Design the disc that pushes boiled potato down a ricer's cup, for 100,000 ricers a year. The cup is 83.8 mm inside. Its floor is highest in the middle, 4 mm above its lowest line, and falls outward at 20 degrees; floor and wall meet in a 6.9 mm inside radius. The disc should follow this floor, so that little food is left. A stem with two flat feet, each about 9 mm wide and 38 mm long, along opposite sides of a 38 mm square with 8 mm corner radii, is joined centrally on top and brings 560 N. Because the stem hangs from a swinging lever, the disc slides along the wall while tilted by 10 degrees or more and must not jam. It has to stand acid, heat and dishwashers.

Following the floor means a dished disc, and dishing also stiffens thin sheet. I press it from 0.76 mm 304 stainless steel, with the same 4 mm rise and 20 degree slope as the cup. The middle stays flat over 44 mm, which seats the stem's feet for spot welding, all but the tips of their corners.

The diameter is 82.4 mm, a gap of 0.69 mm a side: free to slide, but a much harder way out for the food than a pierced floor.

The edge is drawn up to 6.5 mm height through a 6.2 mm outside radius. This stiffens the rim and puts a smooth curve against the wall. Only the last 0.3 mm of the edge is straight, so the disc gets practically no wider across as it tilts, and it can't wedge in the bore.

The model, in CadQuery:

```python
"""Plate."""

from math import cos, radians, sin, tan
import cadquery as cq

CUP_D = 85
CUP_CORNER = 7.5
CUP_RISE = 4
CUP_SLOPE = 20
PLATE_D, PLATE_T, PLATE_H = 82.4, 0.76, 6.5
PLATE_CORNER = CUP_CORNER - (CUP_D - PLATE_D) / 2
PLATE_RADII = [4, PLATE_CORNER]


def on_arc(center, radius, angle):
    """The point of an arc at an angle in degrees."""
    a = radians(angle)
    return (center[0] + radius * cos(a), center[1] + radius * sin(a))


def dished(d, corner):
    """The line of the floor, from the axis to the wall. Its middle is raised, and its rounded corner stands on z = 0."""
    slope = radians(CUP_SLOPE)
    low = corner * (1 - 1 / cos(slope) - tan(slope))
    return [(0, CUP_RISE), (d / 2 - (CUP_RISE - low) / tan(slope), CUP_RISE), (d / 2, low)]


r_bend, r_corner = PLATE_RADII
bend_x = dished(PLATE_D, PLATE_CORNER)[1][0]

# centres of the two rounded corners
bend = (bend_x - r_bend * tan(radians(CUP_SLOPE / 2)), CUP_RISE - r_bend)
corner = (PLATE_D / 2 - r_corner, r_corner)

# directions from those centres to the ends and middles of the arcs
bend_end, bend_mid = 90 - CUP_SLOPE, 90 - CUP_SLOPE / 2
corner_start = 270 - CUP_SLOPE
corner_mid = (corner_start + 360) / 2

# a disc shaped like the cup's floor, with a turned-up edge
result = (
    cq.Workplane("XZ")
    .moveTo(0, CUP_RISE)
    # underside and outer wall
    .lineTo(*on_arc(bend, r_bend, 90))
    .threePointArc(on_arc(bend, r_bend, bend_mid), on_arc(bend, r_bend, bend_end))
    .lineTo(*on_arc(corner, r_corner, corner_start))
    .threePointArc(on_arc(corner, r_corner, corner_mid), (PLATE_D / 2, r_corner))
    .lineTo(PLATE_D / 2, PLATE_H)
    # rim, inner wall and upper side
    .lineTo(PLATE_D / 2 - PLATE_T, PLATE_H)
    .lineTo(PLATE_D / 2 - PLATE_T, r_corner)
    .threePointArc(
        on_arc(corner, r_corner - PLATE_T, corner_mid),
        on_arc(corner, r_corner - PLATE_T, corner_start),
    )
    .lineTo(*on_arc(bend, r_bend + PLATE_T, bend_end))
    .threePointArc(
        on_arc(bend, r_bend + PLATE_T, bend_mid),
        on_arc(bend, r_bend + PLATE_T, 90),
    )
    .lineTo(0, CUP_RISE + PLATE_T)
    .close()
    .revolve(360, (0, 0, 0), (0, 1, 0))
)
```
